This is the nose of a 1 mL air pipette on a robot. It picks up a disposable tip by pressing into it, and a fixed fork pulls the tip off again. All levels are measured down from the end face of the shaft that carries it.

1. Shaft: 9.525 mm outside, with an M6 thread 10 mm deep and an air bore of 2.7 mm behind it.
2. Tip: its socket tapers from 6.32 mm at the rim to 5.72 mm at 11.4 mm deep, then narrows to 5.2 mm. The rim is 8.6 mm across outside and may sit no lower than 12 mm.
3. Fork: 3 mm thick with a slot 7.3 mm wide. It comes in from the side above the tip's rim.
4. Press-on force: up to 55 N.
5. The joint to the shaft and the joint to the tip must both be airtight.

We need 100 a year in a humid laboratory.

The tip's own taper gives the nose its shape. I make it 6.4 mm at the rim and 5.8 mm at 11.4 mm deeper, which would be 0.08 over the socket all along with the rim at 10 mm. 55 N doesn't take it that far: stretching the tip's 0.6 mm polypropylene wall by 0.08 needs about 200 N (3.5 MPa on 216 mm², times 0.25 for friction and 0.03 for the taper). The tip first touches with its rim at 11.5 mm, and 55 N brings it up to about 11.1, inside the 12 mm limit. The tapers match, so the plastic is then stretched by about 0.02 mm and seals over some 10 mm of length. A short lead-in to 4.8 mm finds the socket.

Above the tip, a 6.4 mm neck runs from 3 to 10 mm below the shaft. That is 7 mm of room for a 3 mm fork. The neck passes the 7.3 slot and the 8.6 rim doesn't, so the tip stays behind when the pipette rises. The 10 mm collar seats on the shaft's end.

It is turned from 303 bar, nose first, then the M6 stud in a collet. The stud is 8 mm long and goes in with thread sealant. Its relief is 4.5 mm across round a 2.7 mm air way, which leaves 10 mm². Pressing on bears on the collar, and even a pull of 55 N would give only 5.4 MPa there.

The model, in build123d:

```python
"""Small mandrel. z = 0 is the shaft's end face; the nose points along +z, so levels down from the shaft are positive."""

from build123d import *

PITCH = {2.5: 0.45, 3: 0.5, 4: 0.7, 5: 0.8, 6: 1, 8: 1.25}
WAYS = {"+X": (1, 0, 0), "-X": (-1, 0, 0), "+Y": (0, 1, 0), "-Y": (0, -1, 0), "+Z": (0, 0, 1), "-Z": (0, 0, -1)}
MANDREL_LENGTH = 22
TOOL_STUD = 8
AIR_WAY = 2.7
COLLAR, TIP_RIM = 3, 10  # the stripper's fork enters between the two


def outline(points):
    """A closed outline through (u, v), or (u, v, corner radius)."""
    with BuildSketch(mode=Mode.PRIVATE) as sketch:
        with BuildLine():
            Polyline([p[:2] for p in points], close=True)
        make_face()
        for u, v, r in (p for p in points if len(p) == 3):
            fillet(sketch.vertices().sort_by_distance((u, v, 0))[0], r)
    return sketch.sketch


def discs(d, spots):
    with BuildSketch(mode=Mode.PRIVATE) as sketch:
        with Locations(*spots):
            Circle(d / 2)
    return sketch.sketch


def pad(axis, span, sketch, mode=Mode.ADD):
    """Extrudes a sketch along an axis between two levels. Its (u, v) are (y, z), (x, z) or (x, y)."""
    plane = {"X": Plane.YZ.offset(span[0]), "Y": Plane.XZ.offset(-span[0]), "Z": Plane.XY.offset(span[0])}[axis]
    extrude(plane * sketch, amount=span[1] - span[0], dir=WAYS["+" + axis], mode=mode)


def cut(axis, span, sketch):
    pad(axis, span, sketch, Mode.SUBTRACT)


def spun(profile, mode=Mode.ADD):
    """Revolves (radius, z) points about Z."""
    revolve(Plane.XZ * outline(profile), Axis.Z, mode=mode)


def stud(d, length):
    """Profile points of a threaded stud under a shoulder at z = 0: tip chamfer, thread, relief."""
    p, r = PITCH[d], d / 2
    return [(r - 0.7 * p, -length), (r, 0.7 * p - length), (r, -2), (r - 0.75 * p, -2), (r - 0.75 * p, 0)]


profile = [(5, 0), (5, COLLAR), (3.2, COLLAR), (3.2, TIP_RIM), (2.9, MANDREL_LENGTH - 0.6), (2.4, MANDREL_LENGTH)]

with BuildPart() as part:
    spun([(0, -TOOL_STUD), *stud(6, TOOL_STUD), *profile, (0, profile[-1][1])])
    cut("Z", (-TOOL_STUD, profile[-1][1]), discs(AIR_WAY, [(0, 0)]))

result = part.part
```
